Design the lid that closes the underside of a waterproof servo and carries its main board. Height z counts from the servo's underside, x from mid-length, in mm.

The shell above is 29.5 x 14 and starts at z 2.5. Its opening is round-ended about x ±7, radius 6.05, and 1.7 deep. Round its mouth runs a rebate of radius 6.7 and depth 0.45 for a 0.6 O-ring.

Four M1.6 screws pass upward at (±12.9, ±5.25). Their heads are 2.8 across and 0.8 high and must not project below z 0.

The board is 18.6 x 10 x 0.8 and lies on a 0.1 film. It needs 1.3 free above it, below motor tags at z 3.2. At the -x end the lead's rubber lip, 7.8 wide, comes down to z 3.18.

The joint must hold to IP67. Quantity: 1,500 a year.

Three things compete for 2.5 mm of height: screw heads, board and seal. Milling from 6061-T6 in two set-ups gives each its own level without a mould or die.

The heads lie in open corner reliefs 1.7 mm deep, beneath 0.8 mm of metal. A closed counterbore for a 2.8 mm head would leave only 0.35 mm of wall at the side.

The board sits in a tray of 19 x 10.4 mm with a 0.8 mm floor. Its top is then at z 1.7, 1.5 mm below the motor's tags.

A spigot of radius 6.03 mm centres the lid with 0.02 mm of play a side. The O-ring sits at its foot on a radius of 5.9 mm. At the lead's end the spigot is cut away 8.2 mm wide for the rubber lip, but only above the lowest 0.6 mm, so the ring is backed all the way round.

The part in FreeCAD (millimetres):

```python
"""Bottom cover."""

import FreeCAD as App
import Part
from FreeCAD import Vector

LENGTH, WIDTH, CORNER = 29.5, 14, 1
Z_RELIEF = 1.7
Z_BASE = 2.5
FOOT_CHAMFER = 0.5
RELIEF_X, RELIEF_Y, RELIEF_CORNER = 10.3, 3, 1.7
SCREW_X = 12.9
SCREW_Y = 5.25
SCREW_CLEAR = 1.7
ROOM_X = 7
SPIGOT_R, RIM_R, SPIGOT_H, LEAD_IN = 6.03, 5.4, 1.1, 0.2
JOINT_CORD = 0.6
RING_SEAT_R = 5.9
TRAY_LENGTH, TRAY_WIDTH, TRAY_CORNER, Z_TRAY = 19, 10.4, 3.4, 0.8  # seat of the main board
PORT_W = 5.4
LIP_OVER = 1.2
LIP_GAP = 0.2
LIP_W = PORT_W + 2 * LIP_OVER
CORNER_SCREWS = [(sx * SCREW_X, sy * SCREW_Y) for sx in (-1, 1) for sy in (-1, 1)]


def rim_at(part, z):
    """The outer edges of the flat faces at height z."""
    return [edge for edge in part.Edges if abs(edge.CenterOfMass.z - z) < 0.01]


def block(length, width, height, z=0):
    """A box centred on the z axis, standing on height z."""
    return Part.makeBox(length, width, height, Vector(-length / 2, -width / 2, z))


def rounded_block(length, width, height, corner, z):
    """A centred box with rounded upright edges."""
    part = block(length, width, height, z)
    upright = rim_at(part, z + height / 2)
    return part.makeFillet(corner, upright)


def room(radius, z, height):
    """The round-ended outline that room, spigots and rebates share."""
    a, b = Vector(-ROOM_X, -radius, z), Vector(ROOM_X, -radius, z)
    c, d = Vector(ROOM_X, radius, z), Vector(-ROOM_X, radius, z)
    outline = Part.Wire([
        Part.LineSegment(a, b).toShape(),
        Part.Arc(b, Vector(ROOM_X + radius, 0, z), c).toShape(),
        Part.LineSegment(c, d).toShape(),
        Part.Arc(d, Vector(-ROOM_X - radius, 0, z), a).toShape(),
    ])
    return Part.Face(outline).extrude(Vector(0, 0, height))


def make_foot():
    foot = block(LENGTH, 2 * RELIEF_Y, Z_RELIEF).fuse(block(2 * RELIEF_X, WIDTH, Z_RELIEF))
    foot = foot.removeSplitter().Solids[0]
    inner = [
        edge for edge in rim_at(foot, Z_RELIEF / 2)
        if abs(edge.CenterOfMass.x) < LENGTH / 2 - 1 and abs(edge.CenterOfMass.y) < WIDTH / 2 - 1
    ]
    foot = foot.makeFillet(RELIEF_CORNER, inner)
    return foot.makeChamfer(FOOT_CHAMFER, rim_at(foot, 0))


def spigot(z):
    """The rim that centres the next case piece before that touches the O-ring in its groove."""
    rim = room(SPIGOT_R, z + JOINT_CORD, SPIGOT_H - JOINT_CORD)
    rim = rim.makeChamfer(LEAD_IN, rim_at(rim, z + SPIGOT_H))
    rim = rim.fuse(room(RING_SEAT_R, z, JOINT_CORD))
    return rim.cut(room(RIM_R, z, SPIGOT_H))


cover = make_foot()
cover = cover.fuse(rounded_block(LENGTH, WIDTH, Z_BASE - Z_RELIEF, CORNER, Z_RELIEF))
cover = cover.fuse(spigot(Z_BASE)).removeSplitter()

# room for the grommet's lip
lip = block(LENGTH / 2, LIP_W + 2 * LIP_GAP, SPIGOT_H, Z_BASE + JOINT_CORD)
cover = cover.cut(lip.translated(Vector(-LENGTH / 2, 0, 0)))

cover = cover.cut(rounded_block(TRAY_LENGTH, TRAY_WIDTH, Z_BASE - Z_TRAY, TRAY_CORNER, Z_TRAY))

for x, y in CORNER_SCREWS:
    cover = cover.cut(Part.makeCylinder(SCREW_CLEAR / 2, Z_BASE - Z_RELIEF, Vector(x, y, Z_RELIEF)))

result = cover.removeSplitter()
Part.show(result)
```
